Design the front support of a small gear motor that lies on a tiled floor and rocks a sculpture. Three a year, indoors.

Datum is the gearbox's front face and the shaft axis, which is level, 30 mm above the floor. The face has a 14 mm spigot, 2 mm long, and four M3 threads on a 26 mm circle at 45°. Allow 1 mm for an adhesive layer on the floor; we can't drill the tiles. Behind the face sits a collar whose two ears reach 2 mm forward, 40.4 mm apart, from axis height to 14 mm below it. Your part must stop it turning.

A crank sweeps a 19.5 mm radius from 10.8 mm ahead of the face. Its pin, at 15 mm radius, carries about 7 N, in any direction, when the drive's safety clutch slips.

One bent sheet does it: an upright plate on the gearbox and a foot running forward under the crank. It is 2 mm aluminium 5052-H32, laser-cut and bent once at a 2 mm inside radius, so it needs no tooling.

The plate is 40 mm wide, which leaves the collar's ears 0.2 mm a side. The axis is 29 mm above the underside, so the adhesive makes up the 30 mm. A 14.3 mm hole centres on the spigot.

The foot reaches 32 mm forward and widens to 48 mm for more adhesive area. The widening starts 6 mm out, clear of the bend. The foot's top is 27 mm below the axis, 7.5 mm clear of the crank.

With 7 N at 44 mm height, bending is about 310 N mm. Across the foot's four 3.5 mm slots that is about 14 MPa, far below yield.

The part in CadQuery (millimetres):

```python
"""Motor bracket. x along the shaft from the gearbox's nose, z up from the underside of its foot."""

import cadquery as cq

SHAFT_HEIGHT = 30
PILOT_D = 14
MOUNT_CIRCLE = 26
SHEET_T, BEND_R = 2, 2
PLATE_W, PLATE_H, FOOT_W, FOOT_L, FOOT_NECK, CORNER_R = 40, 44, 48, 32, 6, 2
TAPE_T = 1
PLATE_AXIS = SHAFT_HEIGHT - TAPE_T
SLOT_W, SLOT_L, SLOT_AT, SLOT_ROWS = 3.5, 17, 19, (-18, -10, 10, 18)
M3_CLEAR = 3.4
PILOT_CLEAR = 0.3

bracket = (
    cq.Workplane("XZ")
    .polyline([(0, 0), (FOOT_L, 0), (FOOT_L, SHEET_T), (SHEET_T, SHEET_T), (SHEET_T, PLATE_H), (0, PLATE_H)])
    .close()
    .extrude(PLATE_W / 2, both=True)
)
for corner, radius in ((0, BEND_R + SHEET_T), (SHEET_T, BEND_R)):
    bracket = (
        bracket.edges("|Y")
        .edges(cq.selectors.NearestToPointSelector((corner, 0, corner)))
        .fillet(radius)
    )
bracket = bracket.edges("|X and >Z").fillet(CORNER_R)

foot = (
    cq.Workplane("XY", origin=((FOOT_NECK + FOOT_L) / 2, 0, 0))
    .rect(FOOT_L - FOOT_NECK, FOOT_W)
    .extrude(SHEET_T)
    .edges("|Z")
    .fillet(CORNER_R)
)
slots = (
    cq.Workplane("XY")
    .pushPoints([(SLOT_AT, y) for y in SLOT_ROWS])
    .slot2D(SLOT_L, SLOT_W)
    .extrude(SHEET_T)
)
motor_holes = (
    cq.Workplane("YZ", origin=(0, 0, PLATE_AXIS))
    .circle((PILOT_D + PILOT_CLEAR) / 2)
    .polarArray(MOUNT_CIRCLE / 2, 45, 360, 4)
    .circle(M3_CLEAR / 2)
    .extrude(SHEET_T)
)

result = bracket.union(foot).cut(slots).cut(motor_holes)
```
